- Tilting top of a robot's head: it carries a servo that pans a camera, and shades the camera from above.
- Datum: the middle of the tilt axis, with the head raised 11 degrees. It tilts 32 degrees each way from level.
- Neck: two cheeks, outer faces 23 mm from the middle. The hood turns outside them on plain bearings, 8 mm outside diameter, with a 1 mm flange.
- Pan axis: square to the raised top, meeting it 38.5 forward and 68.4 up.
- Servo: hangs from the top, case 40.5 x 20. Its four M2 case screws are 34.6 x 14.6 apart, centred 10 behind the pan axis.
- Camera box: swings 80 degrees each way at up to 52.3 mm radius; its front is 49.5 from the pan axis.
- Push rod: M3 pin on the right, 20 forward and 33 below the tilt axis; up to 30 N.
- End stop: a 4.2 mm pin on the left, 2.3 behind and 12.8 above the axis.
- 200 a year, used indoors.

Top, back wall, web and both ears come from one blank of 1.5 mm 5052-H32. No joint can then work loose between the servo's seat and the tilt bearings, and four bends finish the part.

The ears' inner faces are 24.5 mm from the middle. That leaves 1.5 mm beside each cheek, of which the bearing's flange fills 1. The bearing holes are reamed to 8 mm after cutting, because the bearings are pressed in.

The right ear runs on downward as the lever for the push rod, so no separate arm is needed. Its shank is about 12 mm wide. The rod's 30 N, acting 25 mm away, stresses it to about 20 MPa. The left ear has the hole for the stop pin.

The sides stay open, so the camera can swing. The top reaches 53 mm ahead of the pan axis and covers the camera when it looks straight ahead. Four holes in the top take the servo's case screws.

CAD program (CadQuery, mm):

```python
"""Hood."""

from math import cos, radians, sin
import cadquery as cq

THIN = 1.5
CLEAR = {2: 2.4, 3: 3.4, 4: 4.5}  # screw clearance holes
CLINCH_HOLE = 4.2  # M3 self-clinching nuts and standoffs
PIVOT_Y, PIVOT_Z, EAR_X = -77, 197, 24.5  # EAR_X: the ears' inner faces
HOOD_Y, HOOD_Z, HOOD_RISE = -77.5, 258, 11
HOOD_HALF, HOOD_WIDE, HOOD_NOSE, HOOD_BACK, HOOD_WEB = 17, (43, 63.5), (20, 92), 28, 19
PAN_S = 38.7
EAR_BUSH_D = 8
STOP_PIN_R, STOP_PIN_ANGLE = 13, 80  # a pin in the left ear runs in a notch of the left cheek
SERVO_MIDDLE = -10
SERVO_CASE_SCREWS = (34.6, 14.6)
LEVER_PIN = (-97, 164)


def grid(size, at=(0, 0)):
    """The four corners of a rectangle."""
    return [(at[0] + i * size[0] / 2, at[1] + j * size[1] / 2) for j in (1, -1) for i in (-1, 1)]


def circle(d, angles, at=(0, 0)):
    return [(at[0] + d / 2 * cos(radians(a)), at[1] + d / 2 * sin(radians(a))) for a in angles]


STOP_PIN = circle(2 * STOP_PIN_R, [STOP_PIN_ANGLE], (PIVOT_Y, PIVOT_Z))[0]
HOOD_TOP = cq.Plane((0, HOOD_Y, HOOD_Z), (-1, 0, 0), (0, sin(radians(HOOD_RISE)), cos(radians(HOOD_RISE))))  # y runs forward


def wall(plane, t, corners):
    """A flat wall from the plane to t above it. A corner is (x, y) or (x, y, radius)."""
    plate = cq.Workplane(plane).polyline([c[:2] for c in corners]).close().extrude(t)
    for x, y, radius in (c for c in corners if len(c) > 2):
        middle = plane.toWorldCoords((x, y, t / 2)).toTuple()
        plate = plate.edges(cq.NearestToPointSelector(middle)).fillet(radius)
    return plate


def mirrored(half):
    """A whole outline from its corners at x > 0."""
    return [*half, *[(-c[0], *c[1:]) for c in reversed(half) if c[0]]]


def fold(plane, t, at, heading, width, angle):
    """A bend that leaves a wall at a point, toward a heading in its plane; a positive angle turns up. Gives the bend and the plane of the next wall: origin at the middle of its root, y outward."""
    out = plane.xDir * cos(radians(heading)) + plane.yDir * sin(radians(heading))
    root = cq.Plane(plane.toWorldCoords(at), out.cross(plane.zDir), plane.zDir)
    hinge, turn = (2 * t, 1) if angle > 0 else (-t, -1)
    bend = (
        cq.Workplane(cq.Plane(root.origin, root.xDir, out * -1))
        .moveTo(0, t / 2)
        .rect(width, t)
        .revolve(abs(angle), (0, hinge), (turn, hinge))
    )
    a = radians(angle)
    end = root.toWorldCoords((0, hinge * sin(a), hinge * (1 - cos(a))))
    return bend, cq.Plane(end, root.xDir, root.zDir * cos(a) - out * sin(a))


def holes(plane, depth, points, d):
    return cq.Workplane(plane).pushPoints(points).circle(d / 2).extrude(depth)


def side_view(point):
    return point.y, point.z


def make_hood():
    """Hood, back wall, web and ears in one blank; the right ear runs on as the tilt lever. Drawn with the top raised 11 degrees. The tilt axis runs along x through y = -77, z = 197; forward is -y, and left is +x."""
    under, flat = cq.Workplane(HOOD_TOP).workplane(offset=-THIN).plane, EAR_X - THIN
    hood = wall(under, THIN, mirrored([(HOOD_HALF, 2 * THIN), (*HOOD_WIDE, 2), (*HOOD_NOSE, 2)]))
    hood = hood.cut(holes(under, THIN, grid(SERVO_CASE_SCREWS[::-1], (0, PAN_S + SERVO_MIDDLE)), CLEAR[2]))
    bend, back = fold(under, THIN, (0, 2 * THIN), -90, 2 * HOOD_HALF, -90)
    hood = hood.union(bend).union(wall(back, THIN, mirrored([(HOOD_HALF, 0), (HOOD_HALF, HOOD_BACK)])))
    bend, web = fold(back, THIN, (0, HOOD_BACK), 90, 2 * HOOD_HALF, -45)
    hood = hood.union(bend).union(wall(web, THIN, mirrored([(HOOD_HALF, 0), (flat, 1), (flat, HOOD_WEB)])))
    for heading in (0, 180):
        bend, root = fold(web, THIN, (flat * cos(radians(heading)), (1 + HOOD_WEB) / 2), heading, HOOD_WEB - 1, 90)
        front, rear = sorted(side_view(root.toWorldCoords((k * (HOOD_WEB - 1) / 2, 0))) for k in (-1, 1))
        side = 1 if root.origin.x > 0 else -1
        y, z = LEVER_PIN
        lower = [(-71, 186, 6), (-86, 188, 5)] if side > 0 else [(-70, 190, 10), (y + 1, z - 9, 5), (y - 9, z - 1, 5), (-87, 188, 8)]
        plane = cq.Workplane("YZ").workplane(offset=side * (EAR_X + THIN / 2) - THIN / 2).plane
        ear = (
            wall(plane, THIN, [front, rear, (-78, 216, 3), (-64, 211, 2), *lower])
            .cut(holes(plane, THIN, [(PIVOT_Y, PIVOT_Z)], EAR_BUSH_D))
            .cut(holes(plane, THIN, [STOP_PIN if side > 0 else LEVER_PIN], CLINCH_HOLE))
        )
        hood = hood.union(bend).union(ear)
    return hood


result = make_hood()
```
